A hood inside an oil diffusion pump. Vapour rises round a central chimney; the hood closes the top and turns the vapour down and outward as a ring jet.
- Chimney: aluminium tube, 101.6 mm outside, passing through the hood and held by it. A spring presses it down with 130 N cold, and up to 210 N as the stack warms.
- Support: 8 spacers, 7.1 mm outside, with M5 threads, on a 132 mm radius, the first at 22.5°. Their upper ends are the datum plane.
- Below: the next hood's flat lip, 6 mm under the datum. It turns down through an outside radius of 8 mm into a wall of 150 mm radius.
- Throat between that corner and this hood: 2.5 mm all round.
- Pump wall: 270 mm radius. Gas driven down from above must pass outside the hood.
- 270 °C, about 3 mbar, high vacuum outside.
- 60 a year.

The hood is round, thin and hardly loaded, with about 30 N on each spacer from the spring and the weights, so it is spun from 2 mm aluminium. One mandrel is affordable at 60 a year, and 5052 takes the inside bends of 4 and 6 mm and welds to the chimney.

A flat shoulder rests on the spacers, with eight 6 mm holes for their screws. Round each hole the spacer bears on only 11 mm², so the screws get 0.5 Nm: about 500 N, or 45 MPa. Fully tightened they would crush the sheet. Should they slacken, the spring still holds the hood down against the vapour's 20 N or so. Outside it a skirt falls at 30° to the axis. I place the knee at 146 mm radius, because there the skirt's inner face passes exactly 2.5 mm from the corner below. That holds only for a centred hood: the screws' play lets it shift by 0.5 mm, which makes the throat 2.1 mm on one side and 2.9 mm on the other. So three 2.5 mm rods are slid up along the skirt into the throat before the screws are tightened. The skirt drops 38 mm in all, so beyond the throat the passage widens and the vapour can expand into a fast jet.

Above the shoulder, a cone at 40° to the axis closes in to the chimney. A flat roof would be shorter, but the cone is stiffer in 2 mm sheet and gives the vapour room to turn. The neck's hole is 102 mm, an easy fit for welding. The rim ends at 170 mm radius, 100 mm from the pump wall.

The part in FreeCAD (millimetres):

```python
"""The hood, second stage of the jet stack, drawn upside down: z points down in the pump.
z = 0 is the underside of the neck's lip; the datum, the spacers' upper ends, lies at z = 74.1."""

from math import copysign, cos, radians, sin, tan

import FreeCAD as App
import Part
from FreeCAD import Vector

FIT_UP = 0.4
SPUN_T, SPUN_R, SKIRT_A, SKIRT_H, THROAT, LIP_W, SPACER_IN, SPACER_L, SPACERS = 2, 6, 30, 38, 2.5, 26, 16, 8, 8
JETS = [(148, 360), (191, 565), (225, 755)]  # the wall under the second, third and fourth nozzle: inside radius, depth of its lip below the pump's inlet
CHIMNEY_D = 101.6


def polar(r, angle, z=0):
    return App.Rotation(Vector(0, 0, 1), angle).multVec(Vector(r, 0, z))


def rounded(points, radii):
    """The edges of an open line through the points, its corners rounded."""
    edges, start = [], points[0]
    for a, p, b, r in zip(points, points[1:], points[2:], radii):
        u, v = (a - p).normalize(), (b - p).normalize()
        half = u.getAngle(v) / 2
        first, last = p + u * (r / tan(half)), p + v * (r / tan(half))
        middle = p + (u + v).normalize() * (r / sin(half) - r)
        edges += [Part.makeLine(start, first), Part.Arc(first, middle, last).toShape()]
        start = last
    return edges + [Part.makeLine(start, points[-1])]


def section(points, t, r):
    """Bent or spun sheet: it lies to the right of the line through the points."""
    near = [Vector(x, 0, z) for x, z in points]
    sides = [(b - a).normalize().cross(Vector(0, -1, 0)) for a, b in zip(near, near[1:])]
    far = [p + (a + b) * (t / (1 + a.dot(b))) for p, a, b in zip(near, sides[:1] + sides, sides + sides[-1:])]
    far_radii = [r + copysign(t, -a.cross(b).y) for a, b in zip(sides, sides[1:])]
    edges = rounded(near, [r] * len(far_radii))
    edges.append(Part.makeLine(near[-1], far[-1]))
    edges += rounded(far[::-1], far_radii[::-1])
    edges.append(Part.makeLine(far[0], near[0]))
    return Part.Face(Part.Wire(edges))


def spun(mandrel):
    profile = section(mandrel, SPUN_T, SPUN_R)
    return Part.makeSolid(profile.revolve(Vector(0, 0, 0), Vector(0, 0, 1), 360))


def mandrel(k):
    """The inside of the stage that roofs nozzle k + 2, from its neck: lip, wall (none if k = 0), cone, shoulder, skirt. And where that lip lies."""
    (r, z), lean = JETS[k], radians(SKIRT_A)
    shoulder, inner = z - SPACER_L, r - LIP_W
    knee = r - SPUN_R + (SPUN_R + SPUN_T + THROAT - (SPACER_L + SPUN_R) * sin(lean)) / cos(lean)
    roof = [(inner, shoulder), (knee, shoulder), (knee + SKIRT_H * tan(lean), shoulder + SKIRT_H)]
    wall = JETS[k - 1][0] if k else CHIMNEY_D / 2 + 9
    eaves = shoulder - (inner - wall) / tan(radians(40))
    top = JETS[k - 1][1] if k else eaves
    neck = [(wall - LIP_W, top), (wall, top), (wall, eaves)] if k else [((CHIMNEY_D + FIT_UP) / 2, top), (wall, top)]
    return [(x, y - top) for x, y in neck + roof], top


SPACER_D, JET_HOLE = 7.1, 6


def spacers(k, z=0):
    return [polar(JETS[k][0] - SPACER_IN, 360 * (n + 0.5) / SPACERS, z) for n in range(SPACERS)]


k = 0

p = spun(mandrel(k)[0])
low, height = p.BoundBox.ZMin - 1, p.BoundBox.ZLength + 2
holes = [Part.makeCylinder(JET_HOLE / 2, height, spot) for spot in spacers(k, low)]
if k:
    holes += [Part.makeCylinder(SPACER_D / 2, height, spot) for spot in spacers(k - 1, low)]

result = p.cut(holes)
Part.show(result)
```
